In each finger of a robot's hand a small coupling link bends the last joint along with the middle one. It joins two pins of 2 mm diameter, whose centres are 22.2 mm apart. It works in a space 1.9 mm wide between a servo's nose and the finger's side wall, into which both pins stand 1.6 mm from the nose's side. When the finger curls fully, the link turns by about 100 degrees on the servo's pin and 80 degrees on the fingertip's. Two more pieces cross the same space: the middle joint's axle, 4 mm square with 0.25 mm chamfers, which turns 4.7 mm from the servo's pin, and the last joint's pin of 2 mm, which comes within 2.5 mm of the link's centre line when the finger is curled. At the servo's peak torque it carries 240 N, in pull or in push. No lubrication can be counted on, and the hand works indoors. A robot has eight such links, which makes 800 a year.

At 240 N on 2 mm pins, wear in the eyes matters more than weight. I take 420 stainless sheet, 1.2 mm thick, which leaves 0.7 mm of side play in the space. The outline is cut by laser, both eyes are drilled in a jig so that their distance is right, and the link is hardened to 48 HRC and tumbled.

The eyes are 3.6 mm across with holes of 2.05 mm. They can hardly be larger, as the axle's corners, 2.66 mm from its centre, pass them at 4.7 - 1.8 - 2.66 = 0.24 mm. Their weakest section is 2 x 0.775 x 1.2 = 1.86 mm², so the stress is 240 / 1.86 = 129 MPa. The pin presses on the eye with 240 / (2 x 1.2) = 100 MPa when the link's whole thickness is on it. When the link lies against the side wall, only 1.6 - 0.7 = 0.9 mm bears, at 240 / (2 x 0.9) = 133 MPa.

Between the eyes runs a straight bar, 2.2 mm wide, at 91 MPa. It clears the last joint's pin by 2.5 - 1.1 - 1 = 0.4 mm when the finger is curled. In push it would buckle only at about 1,250 N. Radii of 1 mm join bar and eyes.

CAD program (OpenSCAD, mm):

```openscad
// Finger link.

$fn = 96;
eps = 0.01;

finger_second = 24;
servo_stud = 4.7;

// the link carries 240 N at the peak torque, with the finger curled: in push as it grips, in pull as it opens
link_x = [4.2, 5.4];
link_pin = 2;
link_eye = 1.8;
link_crank = [-2.6, 3];
link_long = norm(link_crank - [servo_stud, finger_second]);

// Sketches joined, with the radius that a cutter leaves in their inside corners.
module blended(r) {
    offset(r = -r) offset(delta = r) children();
}

difference() {
    linear_extrude(link_x[1] - link_x[0])
        blended(1) {
            circle(link_eye);
            translate([link_long, 0]) circle(link_eye);
            translate([0, -1.1]) square([link_long, 2.2]);
        }

    for (x = [0, link_long])
        translate([x, 0, -eps])
            cylinder(d = link_pin + 0.05, h = 2);
}
```
